The levelling linkage of a robot arm has three pins whose nuts sit in open pockets. Each pocket needs a lid.

- Pocket: bore 40 mm in an aluminium boss, finished to a fit, with a flat face at least 54 mm across round it.
- Inside: a washer 20 mm across and a nut of 16 mm across flats. In the shallowest pocket the pin's end stays 0.6 mm below the face.
- The castings have no notch or thread for removal, yet a fitter must get the lid off from any side without marking the paint of the boss much.
- No load; the linkage swings all day, and the lid must not work loose.
- Dust and splashing, in plain view.
- 900 a year.

A press fit keeps the face plain and needs nothing from the casting but its bore. The cap is turned from 6061-T6 bar and painted.

Its spigot is 40.09 mm across and 5 mm long. With 0.09 mm of interference the ring sees at most 0.09 / 40 × 69 GPa = 155 MPa, below the alloy's yield, so the cap can be used again. The spigot is hollowed to 35 mm, well clear of the 20 mm washer, and the plate stays flat underneath because the pin ends below the face.

For removal, the lower 1.2 mm of the rim is turned back to 48 mm. Under the 54 mm rim that leaves a slot 3 mm deep all round, so a blade can enter from whichever side is free. The plate is 3 mm thick, with a 0.8 mm chamfer on its outer edge.

CAD program (build123d, mm):

```python
"""Pivot cap."""

from build123d import *

LEAD_IN = 0.6  # chamfer at the free end of the spigot
PRESS = 0.09
CAP_T = 3
PIN_BOSS_R = 27
PIN_POCKET_D = 40
PIVOT_CAP_D = 2 * PIN_BOSS_R
CAP_SPIGOT = 5
CAP_RING = 2.5
CAP_REBATE = 1.2


def turn(outside, bore=()):
    """Revolves a half section about z, in the piece that is being built."""
    inside = list(bore) or [(0, outside[0][1]), (0, outside[-1][1])]
    add(Solid.revolve(Face(Wire.make_polygon([(r, 0, h) for r, h in [*outside, *reversed(inside)]])), 360, Axis.Z))


def shaft(d, start, end, first=0, last=0):
    """Corners of a plain length with its two chamfers; in a bore they are negative."""
    r = d / 2
    return [*([(r - first, start)] if first else []), (r, start + abs(first)), (r, end - abs(last)), *([(r - last, end)] if last else [])]


def cap_section(d, spigot, length=CAP_SPIGOT, wall=CAP_RING, rebate=0, thick=CAP_T):
    """A plain cap on z = 0, with a hollow spigot below. The rebate under its rim takes the blade that lifts it."""
    hollow = round(spigot - 2 * wall)
    rim = shaft(d - 2 * rebate, 0, CAP_REBATE) + shaft(d, CAP_REBATE, thick, 0, 0.8) if rebate else shaft(d, 0, thick, 0.8, 0.8)
    return shaft(spigot, -length, 0, LEAD_IN) + rim, shaft(hollow, -length, 0) + [(0, 0), (0, thick)]


PIVOT_CAP = cap_section(PIVOT_CAP_D, PIN_POCKET_D + PRESS, rebate=3)

with BuildPart() as cap:
    turn(*PIVOT_CAP)

result = cap.part
```
